- Keeps the soldered pins of a 12 V, 50 A socket from touching the painted metal cover behind the board, even if the paint is scratched.
- Pins: sixteen tails within a field of 6.6 × 15.6 mm, standing 0.5 mm out of the board's back.
- Cover: a flat floor 1.07 mm behind the board, to which the piece is fixed. Toward the card's tail, the cover's rim stands 6.3 mm past the pins, and its rounded foot ends the flat floor at 5.5 mm. At one end of the pin rows, a screw boss begins 9.3 mm past the pins.
- Placing: by hand, up to 4 mm off the pins' centre. It must still reach 3 mm past every pin.
- Quantity: 100,000 a year, in warm server air.

Between pin tips and floor there is 1.07 - 0.5 = 0.57 mm. An adhesive polyester film of 0.25 mm fits in there and leaves 0.32 mm, so it isn't pressed against the pins. Polyester insulates 12 V many times over at this thickness and resists a sharp solder tip better than paint.

The size follows from the placing. The pins need 3 mm of cover plus 4 mm of error on every side, so at least 20.6 × 29.6 mm. I make it 22 × 30 mm. Corners have a 1 mm radius, since square ones lift first and start to peel.

The cover doesn't have that room toward the tail. Centred on the pins, the film reaches 11 - 3.3 = 7.7 mm past them, so it overruns the flat floor by 2.2 mm and climbs the rim, where it can peel. Another size doesn't cure this: the edge must lie between 3 and 5.5 mm past the pins, which allows an error of 1.25 mm either way, not 4 mm. So the film isn't placed by eye over the pins: it is laid by hand into the corner of a loose L-shaped gauge, which is then taken out. The gauge's arms are 2 mm wide. One lies against the rim, with a bevel that clears the rounded foot, and the other against the boss. A long side then sits 2 mm from the rim, within 1 mm, and reaches 3.3 to 5.3 mm past the pins. The other long side reaches at least 22 - 6.6 - 5.3 = 10.1 mm past them. Along the rim, the film may sit 4 mm off centre away from the boss, but only 2 mm toward it; the gauge puts it 0.1 mm off centre.

A plain rectangle without holes is cut from roll stock on a steel-rule die. Either end can go up, but the long side must run along the socket's width; after a quarter turn in the gauge, the film would end 0.9 mm short and leave the pins farthest from the boss bare.

The part in FreeCAD (millimetres):

```python
"""Socket film. A long side goes 2 mm from the cover's rim, set by a gauge."""

import FreeCAD as App
import Part
from FreeCAD import Vector

FILM_T = 0.25
FILM_L = 22
FILM_W = 30
length = FILM_L
width = FILM_W
t = FILM_T

film = Part.makeBox(length, width, t, Vector(-length / 2, -width / 2, 0))
upright = [e for e in film.Edges
           if abs(e.Vertexes[0].Z - e.Vertexes[1].Z) > t / 2]
result = film.makeFillet(1, upright)
Part.show(result)
```
